In a camera's tilt drive, a bevel pinion pushes away from its wheel with about 100 N, and this part must pass that push from the pinion's bearing to the motor's flange. Heights count from the tilt axis. The 608 bearing's upper face is at 37 mm; its outer ring is 22 mm across and about 19 mm inside. The flange's face is at 104.5 mm, set by a shim that is chosen to adjust the gear mesh. The housing's bore is 22 mm up to a step at 40 mm, then 25 mm. Inside turns a 12 mm shaft that widens to 20 mm from 84 to 103 mm. A set screw at 95 mm in the shaft locks it to the motor's; it must stay reachable from the side until motor, sleeve and pinion go into the housing as one unit, for the housing has no hole there. One per product, ten a year.

This sleeve's length decides where the pinion sits, so it must touch only the bearing and the flange. It is 67.5 mm long, turned from 6061 and faced square at both ends.

A nose 21.8 mm in diameter and 4 mm long enters the housing's 22 mm bore and presses on the bearing's outer ring. The body behind it is 24.8 mm. Its shoulder is at 41 mm, 1 mm above the housing's step, so it cannot land there first. A thicker shim then raises flange, sleeve and pinion together.

Two bores follow the shaft. The lower is 19 mm, which leaves the nose a ring of metal over the bearing's outer ring. The upper 22 mm are opened to 21 mm to clear the 20 mm shaft end by 0.5 mm all round; 1.9 mm of wall remains, plenty for 100 N.

A 4.5 mm side hole at 95 mm lets the key reach the set screw before the unit goes into the housing; to reach it later, the unit must come out again.

CAD program (CadQuery, mm):

```python
"""Thrust sleeve. Stands between the pinion's bearing and the motor flange: it takes the gears' thrust and fixes the pinion's height, which the shim under the flange sets."""

import cadquery as cq

END_TOP = 30
SPIGOT_TOP = 104
SPIGOT_BORE = 25
SHIM, THRUST_BORE, THRUST_NOSE = (35, 25, 0.5), 19, 4  # DIN 988 shim
SET_SCREW_Z = 95
SOCKET_D = 20
BEARINGS = {"608": (8, 22, 7, 12.5), "6001": (12, 28, 8, 17.1), "6004": (20, 42, 12, 27), "6901": (12, 24, 6, 15.8)}
CLEAR = {3: 3.4, 4: 4.5, 5: 5.5}
LEAD = 0.3

THRUST_Z, FLANGE_Z = END_TOP + BEARINGS["608"][2], SPIGOT_TOP + SHIM[2]
THRUST_ROOM = FLANGE_Z - SET_SCREW_Z + 12.5

nose = (
    cq.Workplane("XY", origin=(0, 0, THRUST_Z))
    .circle((BEARINGS["608"][1] - 0.2) / 2)
    .extrude(THRUST_NOSE)
    .faces("<Z")
    .edges()
    .chamfer(LEAD)
)

set_screw_hole = (
    cq.Workplane("XZ", origin=(0, 0, SET_SCREW_Z))
    .circle(CLEAR[4] / 2)
    .extrude(SPIGOT_BORE / 2)
)

sleeve = (
    cq.Workplane("XY", origin=(0, 0, THRUST_Z + THRUST_NOSE))
    .circle((SPIGOT_BORE - 0.2) / 2)
    .extrude(FLANGE_Z - THRUST_Z - THRUST_NOSE)
    .edges("%CIRCLE")
    .chamfer(LEAD)
    .union(nose)
    .faces(">Z")
    .workplane(origin=(0, 0, FLANGE_Z))
    .cboreHole(THRUST_BORE, SOCKET_D + 1, THRUST_ROOM)
    .cut(set_screw_hole)
)

result = sleeve
```
